- Covers a servo motor and its bearing housing that stick out from the front of a moving table, at an operator's hip.
- Datum: the motor's axis and the table's front face.
- Housing: 148 wide, top 65 above the axis, out to 219. It is open on top over the turning coupling, from 75 to 200 out. Motor: 130 square, from 219 to 390.
- Two plugs hang below the motor, at 305 and 368 out, down to 141 under the axis. They must come off without removing the cover.
- The motor gives off heat and has no fan.
- Four M5 threads in the front face: 192 to each side, at 59 above and 60 below the axis.
- Sheets pass overhead, so stay under 110 above the axis and within 500 of the face.
- Slugs and oil drip from above. Gets knocked. 60 a year.

A person will bump into this, so it is 3 mm S235, powder coated, and tapers by 11 degrees a side from 340 mm at the table to about 180 mm at the tip. It is one laser-cut blank with folded sides, tip and ears, with no welding. The two corners at the tip stay open by about 4 mm, just where people bump into them, and square edges and lower points would hurt there. So the lower corners of the tip and of the sides' front ends are rounded to 10 mm, and all free edges to 0.5 mm on the flat blank, ahead of folding and coating.

The underside stays open. Both plugs can be reached there, and cool air comes in. Warm air leaves through 23 upright slots in each side, 60 x 3 mm at 11.5 mm pitch, about 80 cm² in all. They run from about 135 to 385 mm out, with their upper ends 20 mm below the top. The top itself is closed: slots there would let in oil, and any slug thinner than 3 mm that lands on edge, right above the turning coupling.

It reaches 415 mm out, which leaves about 22 mm behind the motor. The top's underside is 7 mm above the motor. The sides are 145 mm deep at the table and 160 mm at the tip.

Two 30 mm ears carry the screws. They fold by 79 degrees, not 90, so that they lie flat on the table's face in spite of the taper. They are folded first, while the blank is still open.

CAD program (CadQuery, mm):

```python
"""Nose cover. Hides the motor, and is open below. x = 0 lies on the motor's axis and y = 0 on the table's front face, with the cover toward -y; z = 0 is the top's underside, 72 above the axis."""

import math
import cadquery as cq

BOTH = (-1, 1)
BED_HIGH = 576
X_GUIDE_TOP = 42
SEAT_T = 16
X_RAIL_Z = BED_HIGH + SEAT_T
SEAT_CUT = 1
SADDLE_T = 20
SADDLE_Z = X_RAIL_Z + X_GUIDE_TOP - SEAT_CUT
FRAME_Z = SADDLE_Z + SADDLE_T
FRAME_H = 125
FRAME_TOP = FRAME_Z + FRAME_H
NOSE_HALF, NOSE_L, NOSE_TAPER, NOSE_H, NOSE_T = 170, 415, 11, (145, 160), 3
VENTS, VENT_PITCH, VENT_Y, VENT_L, VENT_TOP = 23, 11.5, -260, 60, 20  # in each side, with their upper ends VENT_TOP below the top
CORNER_R = 10
NOSE_HOLES = [(s * 192, z) for z in (SADDLE_Z + SADDLE_T / 2, FRAME_TOP - 16) for s in BOTH]


def flange(plane, a, b, t, radius, angle, leg, leg_b=None):
    """Bends a leg from the edge a-b of a sheet that lies on the plane, left of that edge; a positive angle folds up. Gives the bend with its leg, and the leg's plane."""
    start, end = plane.toWorldCoords(a), plane.toWorldCoords(b)
    root, length, centre = cq.Plane(start, end - start, plane.zDir), (end - start).Length, t + radius if angle > 0 else -radius
    bend = (
        cq.Workplane(cq.Plane(start, root.xDir, -root.yDir))
        .rect(length, t, centered=False)
        .revolve(abs(angle), (0, centre), (-math.copysign(1, angle), centre))
    )
    bent = root.rotated((-angle, 0, 0))
    bent.origin = start + (root.zDir - bent.zDir) * centre
    sheet = (
        cq.Workplane(bent)
        .polyline([(0, 0), (0, -leg), (length, -(leg_b or leg)), (length, 0)])
        .close()
        .extrude(t)
    )
    return bend.union(sheet), bent


t, inset, taper = NOSE_T, 2 * NOSE_T, math.radians(NOSE_TAPER)
root = (NOSE_HALF - inset, t * math.sin(taper) - inset * (1 - math.sin(taper)))
tip = (root[0] - (NOSE_L - inset + root[1]) * math.tan(taper), inset - NOSE_L)
side, short, tall = math.dist(root, tip), NOSE_H[0] - inset, NOSE_H[1] - inset

top = cq.Plane.XY()
nose = cq.Workplane(top).polyline([tip, root, (-root[0], root[1]), (-tip[0], tip[1])]).close().extrude(t)
front, _ = flange(top, (0.5 - tip[0], tip[1]), (tip[0] - 0.5, tip[1]), t, t, -90, tall)
right_side, right = flange(top, tip, root, t, t, -90, tall, short)
left_side, left = flange(top, (-root[0], root[1]), (-tip[0], tip[1]), t, t, -90, short, tall)
right_tab, _ = flange(right, (side, -short), (side, -3), t, t, 90 - NOSE_TAPER, 30)
left_tab, _ = flange(left, (0, -3), (0, -short), t, t, 90 - NOSE_TAPER, 30)
for part in (front, right_side, left_side, right_tab, left_tab):
    nose = nose.union(part)

# lower corners at the tip; all free edges are rounded to 0.5 on the flat blank
nose = nose.edges("<Z").filter(lambda e: e.Length() < 2 * t).fillet(CORNER_R)

vents = (VENT_Y - tip[1]) / math.cos(taper)  # the middle of the slots, along the side from the tip
for wall, middle in ((right, vents), (left, side - vents)):
    nose = nose.cut(
        cq.Workplane(wall)
        .center(middle, inset - VENT_TOP - VENT_L / 2)
        .rarray(VENT_PITCH, 1, VENTS, 1)
        .slot2D(VENT_L, 3, 90)
        .extrude(t)
    )

nose = nose.cut(
    cq.Workplane("XZ")
    .pushPoints([(x, z + t - FRAME_TOP) for x, z in NOSE_HOLES])
    .circle(6.5 / 2)
    .extrude(t)
)

result = nose
```
